Each cart wheel turns between two sealed spherical roller bearings, 60 × 110 × 34 mm, and every bearing needs a housing. It fits an 18 mm thick hanger plate with a 130 mm seat that is open below over 84 mm. Measured outward from the plate's wheel side, the bearing begins at 16 mm. Nearer the wheel, an 80 × 100 × 10 mm shaft seal keeps grit out. A screwed cap, M115 × 2 and 176 mm across, closes the outer end. Some housings must hold their bearing fast between two loose rings, while the others let it shift 2 mm each way; one design has to serve both. Load is 30 kN across the axle, 70 kN for a moment, and 36 kN along it. Outside the hanger, some stand in a 194 mm opening and rock 3.6 mm. The need is 320 a year.

All working surfaces are round and share one axis, so I turn the housing from C45 hollow bar and grind the bearing seat.

That seat runs from 14 to 52 mm. At 38 mm it is 4 mm longer than the bearing, which floats 2 mm each way; a ring on each side makes the same housing a fixed one. A 96 mm lip separates bearing and seal. Beyond the seat come a relief groove and the M115 × 2 thread for the cap, which also takes a puller.

The spigot is 129.95 mm for a sliding fit in the hanger. The flange is 176 mm across, flush with the cap, and leaves 9 mm in the opening before rocking.

Five M10 screws hold it, with none over the hanger's slot. Their heads are sunk 22 mm deep, so the cap covers them and keeps dirt out.

The model, in build123d:

```python
"""Bearing housing. It comes off only for a new bearing or wheel, by a puller in the cap's thread; a bearing that has been drawn is renewed."""

import math
from build123d import *

HANGER_T = 20
HANGER_FACED = HANGER_T - 2
BEARING_D = 110
BEARING_W = 34
SLIP = 0.05
SEAT_FROM = 14
FLOAT = 2
RELIEF_W = 4
SPIGOT_D, HOUSING_D, HOUSING_L, HOUSING_PCD, HOUSING_SINK = 130, 176, 68, 152, (17.5, 22)
SEAL_D, SEAL_W, LIP_D = 100, 10, 96
SEAT_TO = SEAT_FROM + BEARING_W + 2 * FLOAT
CAP_THREAD = 115
CLEAR = {3: 3.4, 5: 5.5, 6: 6.6, 8: 9, 10: 11, 12: 13.5, 16: 17.5, 20: 22, 24: 26}


def circle_of(pcd, count, first=0):
    return [(pcd / 2 * math.cos(a), pcd / 2 * math.sin(a)) for a in (math.radians(first + 360 * k / count) for k in range(count))]


def outline(points):
    """A flat face from its corners, in either direction."""
    area = sum(a[0] * b[1] - b[0] * a[1] for a, b in zip(points, [*points[1:], points[0]]))
    return Face(Wire.make_polygon(points if area > 0 else points[::-1]))


def section(*corners):
    """Half section of a round piece in the XZ plane. A corner is (diameter, z), with "C" and a chamfer or "R" and a radius after it."""
    face = outline([(c[0] / 2, c[1]) for c in corners])
    for d, z, kind, size in (c for c in corners if len(c) > 2):
        vertex = face.vertices().sort_by_distance((d / 2, z, 0))[0]
        face = face.chamfer_2d(size, size, [vertex]) if kind == "C" else face.fillet_2d(size, [vertex])
    return Plane.XZ * face


HOUSING_SCREWS = [p for p in circle_of(HOUSING_PCD, 6, 30) if p[1] > -HOUSING_PCD / 3]  # none over the hanger's slot, which opens toward -y

spigot, relief = SPIGOT_D - SLIP, CAP_THREAD + 1
with BuildPart() as housing:
    revolve(section((SEAL_D, 0, "C", 1), (spigot, 0, "C", 1.5), (spigot, HANGER_FACED), (HOUSING_D, HANGER_FACED, "C", 1), (HOUSING_D, HOUSING_L, "C", 0.5),
                    (CAP_THREAD, HOUSING_L), (CAP_THREAD, SEAT_TO + RELIEF_W), (relief, SEAT_TO + RELIEF_W), (relief, SEAT_TO), (BEARING_D, SEAT_TO),
                    (BEARING_D, SEAT_FROM), (LIP_D, SEAT_FROM), (LIP_D, SEAL_W + 1), (SEAL_D, SEAL_W + 1)), Axis.Z)
    with Locations(*((x, y, HOUSING_L) for x, y in HOUSING_SCREWS)):
        CounterBoreHole(CLEAR[10] / 2, HOUSING_SINK[0] / 2, HOUSING_SINK[1])

result = housing.part
```
